A pencil hardness tester shifts its table sideways for fresh tracks. Two identical plates stand on the carriage, inner faces 69 mm apart, and carry the guides and screw of this shift. Design the plate.

Datum: the middle of the inner face, at the carriage's top. All axes below are 13 mm up.
- Two rods, 8 mm across and 79 mm long, at x = ±42.5, held endwise between the plates.
- In the middle, a bush for the cross screw: 10.03 mm across, 8 mm long, with a 12.5 x 1.5 mm flange that must not stand out of the inner face.
- M3 threads in the carriage at x = ±23, 4 mm outward.
- On the operator's side, the knob's thrust washer lies against the outer face, 8 mm out.

The slide between the plates stops against them. Turned hard into that stop with 0.6 N·m, the screw pushes a plate outward with about 465 N at its axis. The table passes 24 mm up. Cleaning is with alcohol. That makes 600 a year.

Bush and rods have to line up from plate to plate, so all their seats open on the inner face and are cut in one holding. The plate is milled from 6061-T6 bar, 121 x 8 x 21.5 mm, and anodised. It passes under the table with 2.5 mm to spare.

The rod seats are blind, 5.2 mm deep. Between two plates the rods have 69 + 10.4 - 79 = 0.4 mm of end play, and need no fastening.

The bush's 10 mm hole has a recess 13 mm across and 1.5 mm deep on the inner side. The outward push of 465 N then lands on the recess floor and doesn't depend on the press fit. The flange lies flush, so the slide meets a flat face.

Two M3 screws go down through the plate, with their heads sunk 3.5 mm, so it comes off from above. The push tips the plate with 465 x 13 = 6,000 N·mm; over the 4 mm to its outer edge that is 1,500 N, or 750 N a screw.

CAD program (build123d, mm):

```python
"""Cross plate. Origin under the middle of the inner face, which looks along +y."""

from build123d import *

CLEAR = {3: 3.4, 4: 4.5, 5: 5.5}  # ISO 273 medium
COUNTERBORE = {3: 6, 5: 9.5}
EDGE = 0.6  # bright chamfer on the aluminium bars
LEAD_IN = 0.3  # chamfer at the mouth of a seat
TABLE_L = 121
CARRIAGE_Z, CARRIAGE_H = 46, 24.5
CARRIAGE_TOP = CARRIAGE_Z + CARRIAGE_H
PLATE_SCREW_X, PLATE_SCREW_SINK = 23, 3.5  # from above, into the carriage
PLATE_T, PLATE_H = 8, 21.5
CROSS_Z = 83.5
CROSS_ROD_D = 8
CROSS_ROD_X = 42.5
CROSS_ROD_SEAT = 5.2
CROSS_BUSH_D = 10
CROSS_FLANGE_T = 1.5
CROSS_RECESS_D = 13
Y = Vector(0, 1, 0)
SIDES = (-1, 1)
UNDER_PLANE = (Align.CENTER, Align.CENTER, Align.MAX)


def facing(at, way, across=None):
    """A place whose z axis points the given way, and its x axis across."""
    return Plane(at, x_dir=across, z_dir=way).location


def bore(d, depth):
    """A flat-bottomed or through hole under each current location."""
    Cylinder(d / 2, depth, align=UNDER_PLANE, mode=Mode.SUBTRACT)


def seat(d, depth):
    """A reamed or bored hole with a lead-in."""
    bore(d, depth)
    Cone(d / 2 - LEAD_IN, d / 2 + LEAD_IN, 2 * LEAD_IN, align=UNDER_PLANE, mode=Mode.SUBTRACT)


def counterbore(m, sink, depth):
    """A clearance hole with room for an ISO 4762 head."""
    bore(CLEAR[m], depth)
    bore(COUNTERBORE[m], sink)


axis = CROSS_Z - CARRIAGE_TOP
with BuildPart() as plate:
    Box(TABLE_L, PLATE_T, PLATE_H, align=(Align.CENTER, Align.MAX, Align.MIN))
    chamfer(plate.edges().filter_by(Axis.Z), EDGE)
    with Locations(facing((0, 0, axis), Y)):
        seat(CROSS_RECESS_D, CROSS_FLANGE_T)
    with Locations(facing((0, -CROSS_FLANGE_T, axis), Y)):
        seat(CROSS_BUSH_D, PLATE_T)
    for s in SIDES:
        with Locations(facing((s * CROSS_ROD_X, 0, axis), Y)):
            seat(CROSS_ROD_D, CROSS_ROD_SEAT)
        with Locations((s * PLATE_SCREW_X, -PLATE_T / 2, PLATE_H)):
            counterbore(3, PLATE_SCREW_SINK, PLATE_H)

result = plate.part
```
